- Housing of a camera pan head; 67 N on top; outdoors; 1,500 yearly.
- Datum: pan axis, tripod face. Room: 110 × 105, to z 50.
- Floor z 7.5: M2.5 (−43.5, 0), (41, ±39.5).
- Motor: x −47.5/−16.5, y 10/38, z 14.5/42.5.
- Top z 47.5: flush 1.5 mm cover, x −46.5/35, y ±44.5, R9, round a 63 mm boss; ring 60/34, sunk 0.5; antenna under cover, (−31.5, −30).
- Pop-up screw: 9.5 mm; lugs 16 × 9.6, tops z 38.5 stowed, 44.5 raised, crosswise; guide 28 mm below z 38.1, M2.5 ±(7.5, −7.5).
- Board top z 39.6: M2.5 (±19, 0), (−12.5, −31). Front jacks: x −24.5, −0.5, z 35.5; 10 mm plugs.
- Left, z 27.5: 1/4-20; 8 mm pin, y −20.
- Right: battery bracket on x 36.5, y −27.4/29.4, M2.5 y −11, 15, z 25.5; pack enters from +y, z 6.3/44.7, x above 44.6; leads y −20, z 13/23.5.
- Latch: z 21/30, x 8/33.5, y 37/44.4; bolt y 24.5; knob slides x 23.9/26.5.
- Back: 6 mm plug (18, z 16); its block, M2.5 (4.75, 41), z 10.2.

Almost everything hangs from the ceiling or slides in from below, so the shell is one deep pocket, open at the bottom, milled from 6061-T6 and anodised black. Walls are mostly 2 mm, and 1.5 mm behind the motor, which keeps 0.5 mm of air; in the pocket's R9 corner there, the wall thins to 1.2 mm and the air to 0.37 mm. Straight walls matter there; draft would use up that gap.

The ceiling is 3 mm, and 1.5 mm under the cover. Taken as a round plate held at its rim, it bends there with 67/(4π) = 5.3 N·mm per mm: 6 × 5.3/1.5² = 14 MPa. Its front left corner is open, since aluminium would shield the antenna.

The side thread needs depth, so a rib 10.5 mm thick stands behind it and leaves 1 mm beyond the drill's point. The lugs get a slot to rise in and, crosswise, a seat 0.4 mm deep that keeps the stowed screw from turning.

Beside the battery the corner is cut back to x 43.5 below z 44.85, so the pack slides past. Two deep 6 mm holes lighten the solid corner opposite.

The part in CadQuery (millimetres):

```python
"""Shell."""

import math
import cadquery as cq

LENGTH, WIDTH, CORNER_R = 99, 95, 12
PLATE_Z, SEAM_Z, TOP_Z = 3.5, 7.5, 47.5
MID_Z = (PLATE_Z + TOP_Z) / 2
EDGE = 2
SEAM_EDGE = 0.2
WALL, CEILING_Z, POCKET_R = 2, 44.5, 4.5
IN_X, IN_Y, IN_R = LENGTH / 2 - WALL, WIDTH / 2 - WALL, CORNER_R - WALL
NOOK_X, NOOK_R = -48, 9  # the thinner wall behind the motor
PAD_Z, PAD_X, RIB_X, RIB_HALF = 21, -43, -39, 4.5  # pads behind side port and jacks
LIGHT_HOLES, LIGHT_D, LIGHT_DEEP = [(37.5, -33), (44.5, -33)], 6, 34  # lighten the corner beside the pack
PLATE_SCREWS = [(-43.5, 0), (41, -39.5), (41, 39.5)]
COVER_X0 = -46.5
COVER_X1 = 35
COVER_W = 89
COVER_R = 9
COVER_T = 1.5
BOSS_D = 63
RING_OD = 60
RING_ID = 34
RING_SUNK = 0.5
RING_PLAY = 0.1
WINDOW_LEDGE, WINDOW_LEG, WINDOW_R, WINDOW_Z = 2, 38, 3, 44  # the ceiling is open round the antenna
UNC14 = 6.35
UNC14_PITCH = 25.4 / 20
SIDE_Z, SIDE_PORT_DEEP = 27.5, 6.5
SIDE_PIN_Y, SIDE_PIN_D, SIDE_PIN_DEEP = -20, 8.2, 5.5
M25 = 2.5
M25_PITCH = 0.45
LONG_SCREW = 10
SHORT_SCREW = 6
BUTTON_SCREW = 5
TAP_PAST, DRILL_PAST = 0.8, 0.8  # thread beyond a screw's tip, core hole beyond the thread
DRILL_POINT = math.tan(math.radians(20)) / 2
JACK_XS, JACK_Z = (-24.5, -0.5), 35.5
JACK_WELL_D, JACK_WELL_DEEP, JACK_WELL_EDGE, JACK_HOLE_D = 11, 2.5, 0.9, 4.6
JACK_PAD_Y, JACK_PAD_X = -43.8, 8
JACK_H = 5
POPUP_LIFT = 6
POPUP_HOLE_D, POPUP_MOUTH = 9.7, 10.9
LUG_L = 16
LUG_W = 9.6
LUG_PLAY = 0.1
LEDGE_Z = 38.1
STOW_SEAT = 0.4
GUIDE_D = 28
GUIDE_T = 6
GUIDE_SCREWS = [(7.5, -7.5), (-7.5, 7.5)]
PLUG_X = 18
PLUG_Z = 16
PLUG_HOLE = 6.4
BLOCK_Z = 7.7
EAR_Z = 10.2
EAR_SCREW = (4.75, 41)
BAY_X = 36.5
BAY_Y0 = -27.8
BAY_Y1 = 31
BAY_WALL = 3
CUT_X, CUT_R, CHANNEL = 43.5, 6, 38.7  # the corner that the pack slides past
BRACKET_SCREWS = (-11, 15)
BAY_WINDOWS = [((-20, 18.5), (10, 16)), ((2, 27), (17, 26))]  # for the leads, and to lighten the wall
OVAL_X = 22
OVAL_L = 15
OVAL_H = 7.5
OVAL_EDGE = 0.8
LATCH_T = 9
LATCH_PLAY = 0.15
LATCH_R = 3.2
BOLT_ROOT_R = 1.6
LATCH_RIB_X = 1.5
LATCH_STOP_X = 8
LATCH_Y1 = 44.5
LEDGE_Y = 37.5
BOLT_Y = 24.5
BOLT_W = 5
BAY_IN_X, LIP_Z, LATCH_TOP = BAY_X - BAY_WALL, MID_Z + CHANNEL / 2, MID_Z + LATCH_T / 2 + LATCH_PLAY
BOARD_T = 1.6
POST_D = 6
BOARD_FACE = JACK_Z + JACK_H / 2  # the parts hang from it
BOARD_Z = BOARD_FACE + BOARD_T
BOARD_SCREWS = [(-19, 0), (19, 0), (-12.5, -31)]
PLATE_TAP = PLATE_Z + LONG_SCREW + TAP_PAST - SEAM_Z
GUIDE_TAP = LONG_SCREW + TAP_PAST - GUIDE_T
EAR_TAP = BLOCK_Z + SHORT_SCREW + TAP_PAST - EAR_Z
BOARD_TAP = BUTTON_SCREW + TAP_PAST - BOARD_T


def rounded(*corners):
    """An outline through corners (x, y, radius)."""
    outline = cq.Sketch().face(cq.Wire.makePolygon([cq.Vector(x, y, 0) for x, y, _ in corners], close=True))
    for x, y, radius in corners:
        if radius:
            outline = outline.reset().vertices(cq.selectors.NearestToPointSelector((x, y, 0))).fillet(radius)
    return outline.reset()


def between(x0, x1, y0, y1, radius=0):
    """A rectangle by its sides."""
    return rounded((x0, y0, radius), (x1, y0, radius), (x1, y1, radius), (x0, y1, radius))


def level(z):
    """A workplane at height z."""
    return cq.Workplane("XY", origin=(0, 0, z))


def slab(outline, z0, z1):
    """An outline extruded from z0 to z1."""
    return level(z0).placeSketch(outline).extrude(z1 - z0)


def teardrop(plane, a, big, b, small):
    """Two circles and their common tangents."""
    way = math.atan2(b[1] - a[1], b[0] - a[0])
    spread = math.acos((big - small) / math.dist(a, b))
    on = lambda c, r, t: (c[0] + r * math.cos(way + t), c[1] + r * math.sin(way + t))
    return (
        plane.moveTo(*on(a, big, spread))
        .threePointArc(on(a, big, math.pi), on(a, big, -spread))
        .lineTo(*on(b, small, -spread))
        .threePointArc(on(b, small, 0), on(b, small, spread))
        .close()
    )


def turned(*points):
    """A solid turned about z from its half section (diameter, z)."""
    return cq.Workplane("XZ").polyline([(d / 2, z) for d, z in points]).close().revolve(360, (0, 0, 0), (0, 1, 0))


def drilled(d, deep):
    """A blind hole down from z = 0, with the point of a 140 degree drill."""
    return turned((0, 0), (d, 0), (d, -deep), (0, -deep - d * DRILL_POINT))


def tapped(d, pitch, deep, core=DRILL_PAST):
    """A blind tapped hole down from z = 0, with the core hole and its drill point."""
    drill = d - pitch
    return turned((0, 0), (d, 0), (d, -deep), (drill, -deep), (drill, -deep - core), (0, -deep - core - drill * DRILL_POINT))


def sunk(d, deep, edge):
    """A flat-bottomed bore down from z = 0, with a chamfer at its mouth."""
    return turned((0, 0), (d + 2 * edge, 0), (d, -edge), (d, -deep), (0, -deep))


def placed(tool, plane, points):
    """Copies of a tool at points on a workplane."""
    return plane.pushPoints(points).eachpoint(lambda loc: tool.val().moved(loc), True)


def from_below(tool, z, points):
    """Copies of a tool that go up from height z."""
    return placed(tool.rotate((0, 0, 0), (1, 0, 0), 180), level(z), points)


def facing(origin, way):
    """A workplane at origin that looks along way, level; its y is up."""
    return cq.Workplane(cq.Plane(origin, (-way[1], way[0], 0), way))


def cut_back_outline():
    half_l, half_w = LENGTH / 2, WIDTH / 2
    return rounded((-half_l, -half_w, CORNER_R), (half_l, -half_w, CORNER_R), (half_l, 0, 0), (CUT_X, 0, 0), (CUT_X, half_w, CUT_R), (-half_l, half_w, CORNER_R))


def cavity_outline(padded):
    """The room in the shell, below or beside the pads."""
    if padded:
        front = [(-IN_X, JACK_PAD_Y, IN_R), (JACK_PAD_X, JACK_PAD_Y, POCKET_R), (JACK_PAD_X + POCKET_R, -IN_Y, POCKET_R)]
    else:
        front = [(-IN_X, -IN_Y, IN_R)]
    pad_end = SIDE_PIN_Y - SIDE_PIN_D / 2 - 1.5
    left = [(PAD_X, -RIB_HALF - POCKET_R, POCKET_R), (PAD_X, pad_end, 2), (-IN_X, pad_end - POCKET_R, POCKET_R)] if padded else [(-IN_X, -RIB_HALF, POCKET_R)]
    return rounded(*front, (BAY_IN_X, -IN_Y, POCKET_R), (BAY_IN_X, LEDGE_Y, POCKET_R), (LATCH_RIB_X, LEDGE_Y, 1), (LATCH_RIB_X, IN_Y, POCKET_R), (NOOK_X, IN_Y, NOOK_R),
                   (NOOK_X, RIB_HALF, POCKET_R), (RIB_X, RIB_HALF, 2), (RIB_X, -RIB_HALF, 2), *left)


def recess_outline():
    return between(COVER_X0, COVER_X1, -COVER_W / 2, COVER_W / 2, COVER_R).circle(BOSS_D / 2, mode="s")


def window_outline():
    x, y = COVER_X0 + WINDOW_LEDGE, WINDOW_LEDGE - COVER_W / 2
    return rounded((x, y, COVER_R - WINDOW_LEDGE), (x + WINDOW_LEG, y, WINDOW_R), (x, y + WINDOW_LEG, WINDOW_R))


def latch_pocket_outline():
    return between(LATCH_STOP_X, BAY_IN_X, LEDGE_Y - 2 * POCKET_R, LATCH_Y1, LATCH_R)


def ear_step_outline():
    return between(LATCH_RIB_X - 2 * POCKET_R, PLUG_X, LEDGE_Y - POCKET_R, LATCH_Y1, LATCH_R)


def lug_slot(deep, turn=0):
    return level(LEDGE_Z).slot2D(LUG_L + 2 * LUG_PLAY, LUG_W + 2 * LUG_PLAY, turn).extrude(deep)


def bay_windows_outlines():
    """In the head's y and z. The way for the latch's bolt is open downward."""
    windows = [between(y - w / 2, y + w / 2, z - h / 2, z + h / 2, LATCH_R) for (y, z), (w, h) in BAY_WINDOWS]
    bolt_way = between(BOLT_Y - BOLT_W / 2 - LATCH_PLAY, BOLT_Y + BOLT_W / 2 + LATCH_PLAY + BOLT_ROOT_R, 0, LATCH_TOP + LATCH_R, LATCH_R)
    return [*windows, bolt_way]


def make_shell():
    left, front, back = facing((-LENGTH / 2, 0, 0), (-1, 0, 0)), facing((0, -WIDTH / 2, 0), (0, -1, 0)), facing((0, WIDTH / 2, 0), (0, 1, 0))
    bay = facing((BAY_X, 0, 0), (1, 0, 0))

    shell = slab(cut_back_outline(), SEAM_Z, LIP_Z).faces("<Z").edges().chamfer(SEAM_EDGE)
    shell = shell.union(slab(between(-LENGTH / 2, LENGTH / 2, -WIDTH / 2, WIDTH / 2, CORNER_R), LIP_Z, TOP_Z))
    shell = shell.faces(">Z").edges().chamfer(EDGE)
    shell = shell.cut(slab(between(BAY_X, LENGTH, BAY_Y0, BAY_Y1), 0, TOP_Z))

    # top: recess for the cover, groove for the grip ring
    shell = shell.cut(slab(recess_outline(), TOP_Z, TOP_Z - COVER_T))
    shell = shell.cut(level(TOP_Z).circle(RING_OD / 2 + RING_PLAY).circle(RING_ID / 2 - RING_PLAY).extrude(-RING_SUNK))

    # cavity, with the latch's pocket, the board's posts and the pop-up boss
    shell = shell.cut(slab(cavity_outline(False), 0, PAD_Z))
    shell = shell.cut(slab(cavity_outline(True), 0, CEILING_Z))
    shell = shell.cut(slab(latch_pocket_outline(), 0, LATCH_TOP))
    shell = shell.cut(slab(ear_step_outline(), 0, EAR_Z))
    for post in BOARD_SCREWS[:2]:
        shell = shell.union(teardrop(level(BOARD_Z), (0, 0), GUIDE_D / 2, post, POST_D / 2).extrude(CEILING_Z - BOARD_Z))
    shell = shell.union(level(BOARD_Z).pushPoints(BOARD_SCREWS[2:]).circle(POST_D / 2).extrude(CEILING_Z - BOARD_Z))
    shell = shell.union(level(LEDGE_Z).circle(GUIDE_D / 2).extrude(BOARD_Z - LEDGE_Z))
    shell = shell.cut(lug_slot(STOW_SEAT + POPUP_LIFT))
    shell = shell.cut(lug_slot(STOW_SEAT, 90))
    shell = shell.cut(sunk(POPUP_HOLE_D, TOP_Z - LEDGE_Z, (POPUP_MOUTH - POPUP_HOLE_D) / 2).translate((0, 0, TOP_Z)))
    shell = shell.cut(slab(window_outline(), WINDOW_Z, TOP_Z))
    for spots, z, deep in ((PLATE_SCREWS, SEAM_Z, PLATE_TAP), ([EAR_SCREW], EAR_Z, EAR_TAP), (GUIDE_SCREWS, LEDGE_Z, GUIDE_TAP), (BOARD_SCREWS, BOARD_Z, BOARD_TAP)):
        shell = shell.cut(from_below(tapped(M25, M25_PITCH, deep), z, spots))
    shell = shell.cut(from_below(drilled(LIGHT_D, LIGHT_DEEP), SEAM_Z, LIGHT_HOLES))

    # jack side
    jacks = [(x, JACK_Z) for x in JACK_XS]
    shell = shell.cut(placed(sunk(JACK_WELL_D, JACK_WELL_DEEP, JACK_WELL_EDGE), front, jacks))
    shell = shell.cut(front.pushPoints(jacks).circle(JACK_HOLE_D / 2).extrude(-(WIDTH / 2 + JACK_PAD_Y)))

    # side port, 1/4-20 UNC, and the hole for the tilt bracket's pin
    shell = shell.cut(placed(tapped(UNC14, UNC14_PITCH, SIDE_PORT_DEEP, 1.6 * UNC14_PITCH), left, [(0, SIDE_Z)]))
    shell = shell.cut(placed(sunk(SIDE_PIN_D, SIDE_PIN_DEEP, SEAM_EDGE), left, [(-SIDE_PIN_Y, SIDE_Z)]))

    # latch side: the knob's oval and the hole for the preload plug
    shell = shell.cut(back.pushPoints([(-OVAL_X, MID_Z)]).slot2D(OVAL_L, OVAL_H).extrude(LATCH_Y1 - WIDTH / 2 - 1))
    shell = shell.edges(
        cq.selectors.BoxSelector(
            (OVAL_X - OVAL_L / 2, WIDTH / 2 - 0.5, MID_Z - OVAL_H),
            (OVAL_X + OVAL_L / 2, WIDTH / 2 + 0.5, MID_Z + OVAL_H),
        )
    ).chamfer(OVAL_EDGE)
    shell = shell.cut(back.pushPoints([(-PLUG_X, PLUG_Z)]).circle(PLUG_HOLE / 2).extrude(LATCH_Y1 - WIDTH / 2))

    # the wall behind the battery bracket
    for window in bay_windows_outlines():
        shell = shell.cut(bay.placeSketch(window).extrude(-BAY_WALL))
    shell = shell.cut(bay.pushPoints([(y, MID_Z) for y in BRACKET_SCREWS]).circle(M25 / 2).extrude(-BAY_WALL))
    return shell


result = make_shell()
```
